- Job: lift loose food once a turn inside a mesh drum at 2 to 6 rpm, so that it falls and turns over.
- Datum: the drum's axis and mid-length.
- Wall: 0.4 mm stainless mesh, inside radius 58 mm.
- End walls: flat 0.5 mm stainless sheet, inner faces at 75.5 mm either side of mid-length, flat out to radius 56 mm.
- A 5 mm square spit runs along the axis; pieces 20 mm thick must pass between it and the vane.
- Load: 4.5 N of food across the vane, at worst on its inner edge.
- Oil must not pool on it, and hands reach in to wash.
- Air at 220 °C, salt, dishwasher.
- 100,000 a year.

A folded strip of 0.5 mm stainless 304 does this in one piece from a progressive die. The blade stands 30 mm high, which leaves about 25 mm to the spit. An 8 mm foot lies along the wall for spot welds, and a tab at each end, 18 mm wide, lies flat on the end wall. With both ends held, the foot's welds don't carry the food alone.

Two rows of thirteen 4.5 mm holes drain the oil. They weaken the blade most at the lower row, 10 mm up: 4.5 N × 20 mm over 90.5 mm of remaining metal gives 24 MPa, even with no help from the tabs.

The free edge is hemmed back 3.5 mm, so a hand coming from the spit meets a fold. The hem's own cut edge faces the wall, 1 mm off the blade, and a finger wiping toward the spit can catch on it: the folded vanes must be tumbled until no cut edge is sharp. The hem stays open by 1 mm, for an easy 0.5 mm bend radius. Fat can collect in it, and I accept that.

The model, in CadQuery:

```python
"""Vane. Its foot lies on z = 0, and the blade stands up from the foot's -y edge.
The drum's axis runs along x at y = 0, z = 57.9; its mid-length is at x = 0."""

import cadquery as cq

DRUM_L = 163
SHEET = 0.5  # end walls and vane
CORNER = 1  # cut corners of the sheet pieces
CAP_H = 6  # from the drum's end to the end wall's inner face
VENT_D = 4.5
FLOOR_X = DRUM_L / 2 - CAP_H
VANE_H, VANE_FOOT, VANE_BEND = 30, 8, 0.5
VANE_HOLES, VANE_PITCH, VANE_ROWS = 13, 9, (10, 20)
HEM = 2.5  # on the free edge
TAB_L, TAB_FROM, TAB_TO = 8, 4, 22  # a tab at each end of the blade lies on the end wall
VANE_L, VANE_FLAT = 2 * (FLOOR_X - VANE_BEND - SHEET), VANE_FOOT - VANE_BEND - SHEET

back, bend = VANE_FLAT / 2 - VANE_FOOT, VANE_BEND + SHEET  # bend: outer radius
front = back + SHEET

# foot, blade and hem
vane = (
    cq.Workplane("YZ")
    .moveTo(VANE_FLAT / 2, 0)
    .lineTo(back + bend, 0)
    .tangentArcPoint((back, bend), relative=False)
    .lineTo(back, VANE_H - bend)
    .tangentArcPoint((back + 2 * bend, VANE_H - bend), relative=False)
    .vLine(-HEM)
    .hLine(-SHEET)
    .vLine(HEM)
    .tangentArcPoint((front, VANE_H - bend), relative=False)
    .lineTo(front, bend)
    .tangentArcPoint((back + bend, SHEET), relative=False)
    .lineTo(VANE_FLAT / 2, SHEET)
    .close()
    .extrude(VANE_L / 2, both=True)
)
vane = (
    vane.edges("|Y").edges(">Z")
    .add(vane.edges("|Z").edges(">Y"))
    .fillet(CORNER)
)

tab = (
    cq.Workplane("XY", origin=(0, 0, TAB_FROM))
    .moveTo(FLOOR_X, front - TAB_L)
    .lineTo(FLOOR_X, front - bend)
    .tangentArcPoint((VANE_L / 2, front), relative=False)
    .vLine(-SHEET)
    .radiusArc((FLOOR_X - SHEET, front - bend), VANE_BEND)
    .lineTo(FLOOR_X - SHEET, front - TAB_L)
    .close()
    .extrude(TAB_TO - TAB_FROM)
    .edges("|X").edges("<Y")
    .fillet(CORNER)
)
vane = vane.union(tab).union(tab.mirror("YZ"))

vents = (
    cq.Workplane("XZ", origin=(0, back, 0))
    .pushPoints([
        (VANE_PITCH * (i - (VANE_HOLES - 1) / 2), row)
        for row in VANE_ROWS
        for i in range(VANE_HOLES)
    ])
    .circle(VENT_D / 2)
    .extrude(-SHEET)
)

result = vane.cut(vents)
```
